This hub joins a swing arm to its drive shaft inside a soldering machine filled with hot inert vapour.

- Shaft: 24.96 mm in diameter, stainless steel. It is pushed through endwise once the arms are in place, and must come out again for service.
- Arm: stainless steel, 6 mm thick, between x = 171.5 and 177.5 from the machine's middle, with a 32 mm hole at its root. It stays on the hub for good.
- Outward, the boss of the shaft's seal begins at x = 206; inward there is more room. The other arms turn on pivots 270 mm behind the shaft and never come near the hub.
- Two arms sit on one shaft and must stand exactly in line.
- Torque: up to 95 N m if the carrier jams, in the worst case all through one hub.
- 50 a year.

There is more room on the inner side, so the hub lies there: 40 mm in diameter and 20 mm long, with a 31.8 mm spigot that fills the arm's 6 mm thickness and centres it for welding. It is turned from stainless steel 304, like shaft and arm. The 25 mm bore is reamed after welding.

An 8 mm hole across hub and shaft takes a spring pin, which can be driven out for service. It is drilled through both at assembly, with the two arms held in line, so no error of separate drilling remains between them.

At 95 N m the pin carries 95 000 / 25 = 3800 N in each shear plane. On the 29.2 mm² of an 8 mm pin with a 1.5 mm wall and a slot of 0.96 mm, that is 130 N/mm².

The part in CadQuery (millimetres):

```python
"""Arm hub. z runs outward along the shaft; z = 0 is the hub's inner end, 151.5 from the machine's middle."""

import cadquery as cq

EDGE = 0.5  # lead-in on turned pieces
ARM_T = 6
ARM_BORE = 32
SHAFT_D = 25
HUB_D, HUB_L, CROSS_PIN = 40, 20, 8

hub = (
    cq.Workplane("XY")
    .circle(HUB_D / 2)
    .extrude(HUB_L)
    .faces(">Z")
    .workplane()
    .circle((ARM_BORE - 0.2) / 2)
    .extrude(ARM_T)
    .faces(">Z")
    .workplane()
    .hole(SHAFT_D)
    .faces("<Z or >Z")
    .edges()
    .chamfer(EDGE)
)

cross_pin = (
    cq.Workplane("YZ", origin=(0, 0, HUB_L / 2))
    .circle(CROSS_PIN / 2)
    .extrude(HUB_D, both=True)
)

result = hub.cut(cross_pin)
```
